Please design the lower of two plates that form a multicopter's hub, 44 mm apart. Datum: hub centre, x right, y to the rear, in mm. All screws are M3.

- Boom fittings at 90, 210 and 330 degrees, each running out 50 past the hub's edge. An upright plate on each, 60 wide, laps that edge, which must be flat and 120 from the centre. Screws 112 out along each boom's line, 10 and 18 either side of it.
- Posts: (0, 0), (0, 97), (±45, 68), (±62, -58), (±84, 82), (±114, 30), (±57, 30), (±86, -20).
- Front post: (±4.5, -102).
- Leg clamps: x ±76 and ±115, each at y 0 and ±16.5.
- Rail hangers underneath: x ±66 and ±89, y ±45.
- Circuit boards on 30.5 and 45 squares round the centre.

Battery and gimbal leads with plugs must pass through. Each boom pulls outward with up to 660 N in the plate's plane. Outdoor use; 300 a year.

The boom fittings' upright plates lap the hub's edge 120 mm from the centre on three sides, and each needs a flat edge. A twelve-sided plate, 240 mm across flats, gives a flat at each boom and also at both legs.

It is 3 mm thick. Four screws share 660 N, so each hole bears 165 / (3 × 3) = 18 MPa. The piece is listed in phenolic laminate, drilled and routed from sheet. A plate for flight must be quasi-isotropic carbon-epoxy of the same thickness, for stiffness.

Screw holes are 3.2 mm. Diagonal slots run from 21.5 to 52 mm radius: the 30.5 mm square has its holes at 21.6 mm and the 45 mm square at 31.8, so one set of slots serves both. There are further radial slots.

Four 35 mm holes at (±24.5, ±80) pass leads with their plugs, and two of 10 mm near the centre pass thin cables. The outer corners have a 6 mm radius.

The part in FreeCAD (millimetres):

```python
"""Bottom plate."""

import math
import FreeCAD as App
import Part
from FreeCAD import Vector

BOOM_ANGLES = (90, 210, 330)
M3_CLEAR = 3.2
HUB_R, HUB_FLATS, HUB_CORNER_R = 120, 12, 6  # HUB_R: centre to flat
HUB_T = 3
LEAD_HOLE_D, LEAD_HOLE_X, LEAD_HOLE_Y = 35, 24.5, 80
SIGNAL_HOLE_D, SIGNAL_HOLE_Y = 10, 12
BOTTOM_SLOTS = ((21.5, 52, (45, 135, 225, 315)), (30, 56, (30, 150, 210, 330)), (23, 35, (90, 270)))  # from, to, angles
SPARE_HOLES_X = (10, 39)  # along the front edge
POSTS = ((0, 97), *((i * x, y) for x, y in ((45, 68), (62, -58), (84, 82), (114, 30), (57, 30), (86, -20)) for i in (1, -1)))
FRONT_Y = -111
FOOT_SCREW_X = 4.5
FOOT_SCREW_Y = 9
SOCKET_SCREWS_UNDER = ((112, -18), (112, -10), (112, 10), (112, 18))  # from the hub's centre, and across
CLAMPS_X = (76, 115)
CLAMP_SCREW_Y = 16.5
RAIL_PITCH = 155
HANGER_Y = 45
HANGER_SCREWS = 23
BOTH = (1, -1)


def polar(r, angle):
    return r * math.cos(math.radians(angle)), r * math.sin(math.radians(angle))


def turned(x, y, angle):
    c, s = polar(1, angle)
    return x * c - y * s, x * s + y * c


def grid(across, along):
    return [(i * across / 2, j * along / 2) for i in BOTH for j in BOTH]


SOCKET_HOLES_UNDER = [turned(r, y, a) for a in BOOM_ANGLES for r, y in SOCKET_SCREWS_UNDER]
CLAMP_PINCH_HOLES, CLAMP_PIN_HOLES, CLAMP_FOOT_HOLES = ([(i * x, y) for i in BOTH for x in CLAMPS_X] for y in (CLAMP_SCREW_Y, 0, -CLAMP_SCREW_Y))
FOOT_HOLES = [(i * FOOT_SCREW_X, FRONT_Y + FOOT_SCREW_Y) for i in BOTH]
BOTTOM_SCREWS = [(0, 0), *POSTS, *SOCKET_HOLES_UNDER, *CLAMP_FOOT_HOLES]
HANGERS = grid(RAIL_PITCH, 2 * HANGER_Y)
HANGER_HOLES = [(x + i * HANGER_SCREWS / 2, y) for x, y in HANGERS for i in BOTH]


def holes(diameter, places):
    return [Part.makeCylinder(diameter / 2, HUB_T, Vector(x, y, 0)) for x, y in places]


def radial_slots(inner, outer, angles):
    r = M3_CLEAR / 2
    a, b = Vector(inner, -r, 0), Vector(outer, -r, 0)
    c, d = Vector(outer, r, 0), Vector(inner, r, 0)
    wire = Part.Wire([
        Part.LineSegment(a, b).toShape(),
        Part.Arc(b, Vector(outer + r, 0, 0), c).toShape(),
        Part.LineSegment(c, d).toShape(),
        Part.Arc(d, Vector(inner - r, 0, 0), a).toShape(),
    ])
    slot = Part.Face(wire).extrude(Vector(0, 0, HUB_T))
    return [slot.rotated(Vector(0, 0, 0), Vector(0, 0, 1), angle) for angle in angles]


def hub_plate():
    step = 360 / HUB_FLATS
    points = [Vector(*polar(HUB_R / math.cos(math.radians(step / 2)), (k + 0.5) * step), 0) for k in range(HUB_FLATS)]
    plate = Part.Face(Part.makePolygon(points + points[:1])).extrude(Vector(0, 0, HUB_T))
    corners = [e for e in plate.Edges if e.BoundBox.ZLength > HUB_T / 2]
    return plate.makeFillet(HUB_CORNER_R, corners)


cuts = holes(LEAD_HOLE_D, grid(2 * LEAD_HOLE_X, 2 * LEAD_HOLE_Y))
cuts += holes(SIGNAL_HOLE_D, [(0, i * SIGNAL_HOLE_Y) for i in BOTH])
for row in BOTTOM_SLOTS:
    cuts += radial_slots(*row)
cuts += holes(M3_CLEAR, [*BOTTOM_SCREWS, *CLAMP_PINCH_HOLES, *CLAMP_PIN_HOLES, *FOOT_HOLES, *HANGER_HOLES, *((i * x, FRONT_Y) for x in SPARE_HOLES_X for i in BOTH)])

result = hub_plate().cut(cuts)
Part.show(result)
```
